Between the clamping nut and the rubber stem seal of an outdoor bushing sits a part that passes on 20 kN and contains the rubber. Use its lower edge as datum. The ring, of half-round section, has a 41 mm bore, 58 mm outside and 18 mm height, and sits on a 42 mm stem. It rests in a conical seat whose top face, 70 mm across, lies 6 mm below the datum in shipping and 2 mm below when tight. The stem's M42 x 3 thread begins 22 mm above the datum in the lowest position, and the nut, with a 64 mm bearing face, must stay on it. In the highest position the nut's seat may be at most 30 mm above the datum. 6,000 are made each year.

The nut needs its seat between 22 and 30 mm up, so the part is 25 mm high, which keeps the nut about 3 mm clear of the thread's start.

Underneath, a 61 mm pocket 6.5 mm deep takes the ring, and a cone 3 mm further in presses it toward the stem. The skirt round the pocket is 4.5 mm thick. If the squeezed rubber pushed like a fluid, 20 kN over the pocket's area would be 13 MPa and would stretch the skirt with about 88 MPa, which brass bar carries.

The 42.2 mm bore slides over the thread but gives the rubber no way out. I turn the part from hollow bar in brass C360, pocket, cone and bore in one chucking, then the nut's face. The pocket's mouth has a 1 mm radius so that it doesn't cut the rubber.

CAD program (OpenSCAD, mm):

```openscad
// Cap.

$fn = 192;

SLIDE_BORE = 42.2;  // cap and seat washer pass the thread's crests, yet leave the rubber no way out
EDGE = 0.5;
CAP_D = 70;
CAP_H = 25;
SEAT_DEPTH = 3;
// the cap's skirt backs the ring
GLAND_D = 61;
GLAND_H = 6.5;
GLAND_R = 1;

ARC_STEPS = 24;

function xy(p) = [p[0], p[1]];
function unit(v) = v / norm(v);

// Points of the arc that rounds corner c between its neighbours a and b.
function rounded(a, c, b, radius) =
    let (
        u = unit(a - c),
        v = unit(b - c),
        half = acos(u * v) / 2,
        centre = c + unit(u + v) * radius / sin(half),
        from = c + u * radius / tan(half) - centre,
        to = c + v * radius / tan(half) - centre,
        start = atan2(from[1], from[0]),
        sweep = atan2(from[0] * to[1] - from[1] * to[0], from * to)
    )
    [for (i = [0 : ARC_STEPS])
        let (angle = start + sweep * i / ARC_STEPS)
        centre + radius * [cos(angle), sin(angle)]];

// A body of revolution about z, from corners [r, z] or [r, z, radius].
module turned(corners) {
    n = len(corners);
    rotate_extrude()
        polygon([
            for (i = [0 : n - 1])
                let (c = corners[i])
                each len(c) == 3
                    ? rounded(xy(corners[(i + n - 1) % n]), xy(c), xy(corners[(i + 1) % n]), c[2])
                    : [c]
        ]);
}

r = CAP_D / 2;
bore = SLIDE_BORE / 2;

turned([
    [GLAND_D / 2, 0, GLAND_R],
    [r - EDGE, 0],
    [r, EDGE],
    [r, CAP_H - EDGE],
    [r - EDGE, CAP_H],
    [bore + EDGE, CAP_H],
    [bore, CAP_H - EDGE],
    [bore, GLAND_H + SEAT_DEPTH],
    [GLAND_D / 2, GLAND_H, EDGE]
]);
```
